Hair and string wind onto castor axles. Design the fixed guard that keeps them from the hub, one on each side of the wheel. Distances run from the fork leg's inner face toward the wheel.

- An M8 bolt passes through. A tube over it clamps the guard to the leg with up to 10 kN, on an end face of 90 mm², 14 mm across.
- The leg is flat to 14 mm from the axis; beyond that a panel stands 1 mm proud.
- The hub, 20 mm across, ends 1.2 mm from the leg, floats 0.4 mm either way and may run against the guard.
- The wheel's recess, 76.5 mm in diameter, opens at 4 mm. Ribs inside it slope from 2.2 mm at radius 9 to about 8 mm at radius 35.
- No contact with the turning recess or ribs.
- Wet floors. 200,000 a year.

A dished disc with its edge turned into the recess makes fibres climb round a corner, without a rubbing seal. I press it from 0.8 mm DC01 and zinc plate it; the thickness just fits the hub's float.

The clamp sets the middle. 10 kN on 90 mm² is 111 MPa, which the sheet carries if it lies flat, so the centre is flat to 22 mm and also serves as the hub's thrust face. An 8.4 mm hole lets the bolt centre the guard.

From there a low boss rises 1.5 mm by 31 mm diameter, to pass over the leg's panel. The disc is 71 mm across, which leaves 2.75 mm to the recess all round. Its skirt ends 6 mm from the leg: 2 mm inside the wheel, and about 2 mm short of the ribs. A 2.5 mm edge radius lets the shallow skirt be drawn and trimmed after blanking.

The model, in CadQuery:

```python
"""Thread guard."""

import cadquery as cq

AXLE_HOLE = 8.4
PANEL_DEPTH = 1
GUARD_T, GUARD_FLAT_D = 0.8, 22  # the flat middle is the hub's thrust face
GUARD_HOLE = AXLE_HOLE  # the bolt centres the guard, however far the legs stand open
GUARD_BOSS_D, GUARD_BOSS_H = 31, PANEL_DEPTH + 0.5  # a low boss holds the dish clear of the leg's panel
GUARD_D, GUARD_DISH, GUARD_EDGE_R, GUARD_H = 71, 2.5, 2.5, 6


def guard_form(inset):
    """A solid whose skin is the guard's outer face (inset 0) or its inner face (inset GUARD_T)."""
    rim = GUARD_D / 2 - inset
    section = (
        cq.Sketch()
        .polygon([(0, inset), (GUARD_FLAT_D / 2, inset), (GUARD_BOSS_D / 2, GUARD_BOSS_H + inset),
                  (rim, GUARD_DISH + inset), (rim, GUARD_H), (0, GUARD_H), (0, inset)])
        .vertices(cq.selectors.NearestToPointSelector((rim, GUARD_DISH + inset, 0)))
        .fillet(GUARD_EDGE_R - inset)
    )
    return cq.Workplane("XZ").placeSketch(section).revolve(360, (0, 0, 0), (0, 1, 0))


guard = (
    guard_form(0)
    .cut(guard_form(GUARD_T))
    .faces("<Z").workplane(origin=(0, 0, 0))
    .hole(GUARD_HOLE)
)

result = guard
```
